- Centres a robot's C-shaped tool frame on the output of its swing reducer while the frame's screws are tightened.
- The frame reaches round the wrist from both sides. It can only be slid on across the swing axis, never along it.
- Datum: the reducer's output face. In the output: a 24 mm recess, 3 mm deep.
- In the frame: a 24 mm bore through a 13 mm wall that lies on that face, open from outside.
- An M5 screw runs along the axis and holds a cap, whose 24 mm stem ends 17.2 mm above the face.
- Torque goes through the frame's own screws, not through this part.
- 300 a year.

A fixed spigot on frame or reducer would block the frame as it slides on sideways. So the centring piece is loose, and goes in from outside once the frame is in place.

It is a C45 ring, turned and bored in one chucking: 23.98 mm outside, 10 mm bore, 20 mm long. The 0.02 mm of play lets it be pushed in by hand and still centres the frame well.

Of its length, 3 mm sits in the reducer, 13 mm in the frame's wall, and 4 mm stands proud to be gripped. The cap's stem ends 0.2 mm above it, so it can't work out. The bore clears the M5 screw easily. As it carries no torque, it needs neither hardening nor keys.

The model, in FreeCAD:

```python
"""A5 pilot. It centres the swing frame on the A5 output before the screws go in.
The output's face is at z = 15, and +Z points out of the reducer."""

import FreeCAD as App
import Part
from FreeCAD import Vector

SLIP = 0.04
A5_SEAT = Vector(0, -63, 0)
FRAME_SIDE = -104
CAP_SCREW_SEAT = -FRAME_SIDE + A5_SEAT.y + 5
CAP_SCREW_GRIP = 34
A5_PILOT = (24, 20)


def round_edges(shape, radius):
    """The circular edges of a given radius."""
    return [e for e in shape.Edges if isinstance(e.Curve, Part.Circle) and abs(e.Curve.Radius - radius) < 1e-6]


low = CAP_SCREW_SEAT - CAP_SCREW_GRIP
outer = (A5_PILOT[0] - SLIP / 2) / 2
inner = 10 / 2

pilot = Part.makeCylinder(outer, A5_PILOT[1], Vector(0, 0, low))
pilot = pilot.cut(Part.makeCylinder(inner, A5_PILOT[1] + 2, Vector(0, 0, low - 1)))
pilot = pilot.makeChamfer(0.5, round_edges(pilot, outer))
pilot = pilot.makeChamfer(0.3, round_edges(pilot, inner))

result = pilot
Part.show(result)
```
